The horizontal beam of a measuring machine needs a cover along its front, to keep hands and dust off the ground faces. A carriage reaches over and under this cover as it travels, so nothing can support it between its ends.

Datum: the beam's centre line, y to the rear, z up. The carriage's arms pass at z 179 above and z -116 below. Its ring fills the space behind, with a face at y -106 and adjuster tips to y -116 near z ±52. In front, the tower hangs at y -143.

End caps stand 1518 mm apart. Each will get a groove 3 mm deep, cut to the cover's section with 0.4 mm of play. The cover must come out sideways when one cap is off. It carries its own weight and an occasional hand. Build rate: 100 a year.

With support only at the ends, the section itself has to be stiff. I fold it from 2 mm 5052 sheet, painted: a short top return and three facets. The bends and a tube glued behind the middle facet stiffen it over 1.5 m, and at about 3.3 kg the light alloy adds little to the moving bridge.

The middle facet lies at y -133, 10 mm behind the tower, with its inner face 15 mm clear of the upper adjuster tips. Upper and lower facets lean back to y -123. The top is at z 175 and the lower edge at z -113, so the arms pass with 4 and 3 mm. The folded sheet alone is too limp for a hand: with a return to y -109, 3 mm before the carriage's ring, it has only about 11,400 mm⁴ against a push from the front, so 50 N at mid-span bend it in by 50 x 1518³ / (48 x 70,000 x 11,400) = 4.6 mm, and the return rubs on the passing ring. So the return ends at y -113, and an aluminium tube 40 x 20 x 2, 1500 mm long, is glued flat behind the middle facet, centred on z 10 between the two rows of adjusters. The glue is epoxy, on a strip masked from the paint. Cover and tube together have about 32,600 mm⁴, so the same push bends them by about 1.6 mm, with 7 mm free at the return and 5 mm behind the tube.

A push on the top edge also twists the cover. There, 165 mm above the tube's middle, 50 N turn the tube (about 33,400 mm⁴ in torsion) by 50 x 165 x 1518 / (4 x 26,000 x 33,400) = 0.0036 rad, which is 0.6 mm at the edge. They bend the 145 mm of sheet above the tube by at most 0.168 x 50 x 145² / 52,400 = 3.4 mm, where 52,400 N mm is the sheet's plate stiffness. With the 1.6 mm and the groove's play of 0.4 mm that makes 6.0 mm, so the return still clears the ring by 1 mm.

The sheet is 1523.2 mm long and enters each groove by 2.6 mm; the tube ends 9 mm before each cap. It has no screws or holes, so it slides out once a cap is removed.

The part in CadQuery (millimetres):

```python
"""Front cover."""

import cadquery as cq

BEAM_L = 1518
COVER_T = 2
COVER_R = 2
COVER_TOP = 175
COVER_LOW = -113
FRONT_COVER = ((-113, COVER_TOP), (-123, COVER_TOP), (-133, 88), (-133, -23), (-123, COVER_LOW))
GROOVE_DEPTH = 3
GROOVE_PLAY = 0.4
TUBE_W = 40
TUBE_D = 20
TUBE_WALL = 2
TUBE_L = 1500
TUBE_Z = 10


def beside(line, distance):
    """The polyline that runs this far to the left of another."""
    ways = [(cq.Vector(*b) - cq.Vector(*a)).normalized() for a, b in zip(line, line[1:])]
    lefts = [cq.Vector(-w.y, w.x) for w in ways]
    return [
        (cq.Vector(*p) + (a + b) * (distance / (1 + a.dot(b)))).toTuple()[:2]
        for p, a, b in zip(line, lefts[:1] + lefts, lefts + lefts[-1:])
    ]


def folded(line, t, r, ends):
    """A bent sheet whose outer face follows the line; all bends turn left."""
    inner = beside(line, t)
    sheet = (
        cq.Workplane("YZ")
        .workplane(offset=ends[0])
        .polyline([*line, *inner[::-1]])
        .close()
        .extrude(ends[1] - ends[0])
    )
    middle = (ends[0] + ends[1]) / 2
    for points, radius in ((line, r + t), (inner, r)):
        for p in points[1:-1]:
            sheet = sheet.edges("|X").edges(cq.selectors.NearestToPointSelector((middle, *p))).fillet(radius)
    return sheet


cover = folded(FRONT_COVER, COVER_T, COVER_R, (GROOVE_PLAY - GROOVE_DEPTH, BEAM_L + GROOVE_DEPTH - GROOVE_PLAY))

# the stiffening tube lies flat on the middle facet's back
back = FRONT_COVER[2][0] + COVER_T
tube = (
    cq.Workplane("YZ", origin=((BEAM_L - TUBE_L) / 2, back + TUBE_D / 2, TUBE_Z))
    .rect(TUBE_D, TUBE_W)
    .rect(TUBE_D - 2 * TUBE_WALL, TUBE_W - 2 * TUBE_WALL)
    .extrude(TUBE_L)
)

result = cover.union(tube)  # glued on
```
